A robot arm's cast foot is open underneath for wiring. This part closes the opening before the foot is bolted to a table.

- Datum: foot's centre and underside; x points to the cable side.
- Opening: a 156 mm circle cut straight at x = −69 and x = +62, and notched round the four table bolts. These stand at radius 71 mm, at 45° to x. Each notch has a 16.7 mm radius toward the centre and opens outward at 25° a side.
- A recess 4.4 mm deep surrounds the opening, 3.5 mm wider all round, and also takes in a 125 mm circle.
- Four M3 threads at radius 58 mm, in line with the table bolts. Their button heads are 1.65 mm high.
- Foam in the recess is 1 mm thick when squeezed.
- Nothing may touch the table. IP54.
- 1,000 a year.

A flat lid with a notched outline and four holes suits laser-cut sheet, with no tool to pay for at 1,000 a year. Aluminium 5052-H32 doesn't rust under a machine.

The recess sets the thickness: 4.4 mm less 1 mm of foam and 1.65 mm of screw head leaves 1.75 mm. Sheet of 1.5 mm keeps the heads 0.25 mm off the table; 2 mm sheet would make them touch.

The outline follows the opening with a 3 mm lap, which presses the foam all round and leaves 0.5 mm of play in the recess. At the bolts a 124 mm circle forms lugs, so that the screws lie over solid metal. Their holes are 3.4 mm.

The model, in FreeCAD:

```python
"""Base cover. Z = 0 is its lower face, 1.9 mm above the foot's underside."""

import math

import FreeCAD as App
import Part
from FreeCAD import Vector

CLEARANCE = {2: 2.2, 3: 3.4, 4: 4.5, 6: 6.6, 10: 11}
FOOT_R = 84
BOLT_CIRCLE = (71, 4, 45)
GLAND_X = 62
COVER = 1.5
COVER_R = 62
COVER_LAP = 3
COVER_SCREWS = (58, 4, 45)
BASE_WALL = 6
BASE_BACK = -69


def polar(r, angle):
    return r * math.cos(math.radians(angle)), r * math.sin(math.radians(angle))


def bolt_circle(r, count, first=0):
    return [polar(r, first + 360 * k / count) for k in range(count)]


def disc(r):
    return Part.Face(Part.Wire(Part.makeCircle(r)))


def bolt_pocket_face(grow):
    """Round behind the bolt, and opening toward the rim."""
    r, (x, y) = 10.7 + grow, polar(10.7 + grow, 115)
    cx = BOLT_CIRCLE[0]
    arc = Part.Arc(Vector(cx + x, y, 0), Vector(cx - r, 0, 0), Vector(cx + x, -y, 0)).toShape()
    sides = Part.makePolygon([
        Vector(cx + x, -y, 0),
        Vector(cx + x + 30, -y - 14, 0),
        Vector(cx + x + 30, y + 14, 0),
        Vector(cx + x, y, 0),
    ])
    return Part.Face(Part.Wire([arc] + sides.Edges))


def cover_face():
    """The mouth of the hollow with a lap all round, and lugs for the screws."""
    mouth = disc(FOOT_R - BASE_WALL).common(
        Part.makePlane(GLAND_X - BASE_BACK, 2 * FOOT_R, Vector(BASE_BACK, -FOOT_R, 0))
    )
    # The pockets stop at the round middle of the cover
    pocket = bolt_pocket_face(BASE_WALL).cut(disc(COVER_R - COVER_LAP))
    _, count, first = BOLT_CIRCLE
    for k in range(count):
        mouth = mouth.cut(pocket.rotated(Vector(0, 0, 0), Vector(0, 0, 1), first + 360 * k / count))
    return mouth.Faces[0].makeOffset2D(COVER_LAP)


thickness = COVER

part = cover_face().extrude(Vector(0, 0, thickness))
for x, y in bolt_circle(*COVER_SCREWS):
    part = part.cut(Part.makeCylinder(CLEARANCE[3] / 2, thickness + 2, Vector(x, y, -1)))

result = part
Part.show(result)
```
